One shaft turns three hooked fingers together under a tray's rim, at each end of a robot gripper. Datum: the shaft's mid-length.

- Three plain polymer bushes, 12.04 mm bore when fitted, run from -287 to -270, -17 to 0 and 270 to 287 mm.
- Fingers, 16 mm thick, are centred at -295.5, -25.5 and 295.5 mm. The crank that drives them, 10 mm thick, is centred at 45 mm. All four have 12 mm bores and take parallel keys 4 × 4 × 14.
- The fingers' tips must stand level with each other.
- Torque: up to 2.1 N m, at worst all from one end finger, whose load acts 12 mm from the axis. The tip may give 0.2 mm.
- It swings 60° at each grip, without lubrication.
- 24 a year.

Twist over the longest run decides whether 12 mm is enough. From the crank to the far finger is 340 mm. At 2.1 N m a 12 mm steel shaft turns 0.0047 rad, which lowers the tip by 12 × 0.0047 = 0.06 mm. That is within the 0.2 mm allowed.

I saw it from bright 304 bar, which needs no coating to run dry in polymer bushes, and grind it centreless to 11.96 mm. That leaves 0.08 mm of play in the bushes.

It is 610 mm long, so 1.5 mm shows beyond each end finger. The ends are chamfered by 0.4 mm so that they do not cut the bushes.

Four keyseats, 2.5 mm deep, are milled in one holding. They lie in one line, and that sets the fingers level without any adjustment.

The part in FreeCAD (millimetres):

```python
"""Finger shaft. The four keyseats lie in one line, which sets the fingers level with each other."""

import FreeCAD as App
import Part
from FreeCAD import Vector

REAR, FRONT = Vector(0, 1, 0), Vector(0, -1, 0)
SHAFT_D = 12
SHAFT_HALF = 305
SHAFT_PLAY = 0.04
SHAFT_LEAD = 0.4
END_PLAY = 0.5
BEARINGS_Y = (-270, 0, 270)
BEARING_W = 32
BUSH_FLANGE = (20, 1)
KEY_W = 4
KEY_LENGTH = 14
KEYSEAT_DEPTH = 2.5
FINGER_T = 16
FINGER_SIDES = (-1, -1, 1)
FINGERS_Y = [y + side * (BEARING_W / 2 + BUSH_FLANGE[1] + END_PLAY + FINGER_T / 2) for y, side in zip(BEARINGS_Y, FINGER_SIDES)]
LATCH_Y = 45

KEYS_Y, KEY_Z = [*FINGERS_Y, LATCH_Y], SHAFT_D / 2 - KEYSEAT_DEPTH


def key_plan(y=0, z=0):
    r = KEY_W / 2
    end = KEY_LENGTH / 2
    straight = end - r
    a, b = Vector(r, y - straight, z), Vector(r, y + straight, z)
    c, d = Vector(-r, y + straight, z), Vector(-r, y - straight, z)
    return Part.Face(Part.Wire([
        Part.LineSegment(a, b).toShape(),
        Part.Arc(b, Vector(0, y + end, z), c).toShape(),
        Part.LineSegment(c, d).toShape(),
        Part.Arc(d, Vector(0, y - end, z), a).toShape(),
    ]))


shaft = Part.makeCylinder((SHAFT_D - SHAFT_PLAY) / 2, 2 * SHAFT_HALF, FRONT * SHAFT_HALF, REAR)
shaft = shaft.makeChamfer(SHAFT_LEAD, [e for e in shaft.Edges if isinstance(e.Curve, Part.Circle)])
for y in KEYS_Y:
    shaft = shaft.cut(key_plan(y, KEY_Z).extrude(Vector(0, 0, KEYSEAT_DEPTH)))

result = shaft
Part.show(result)
```
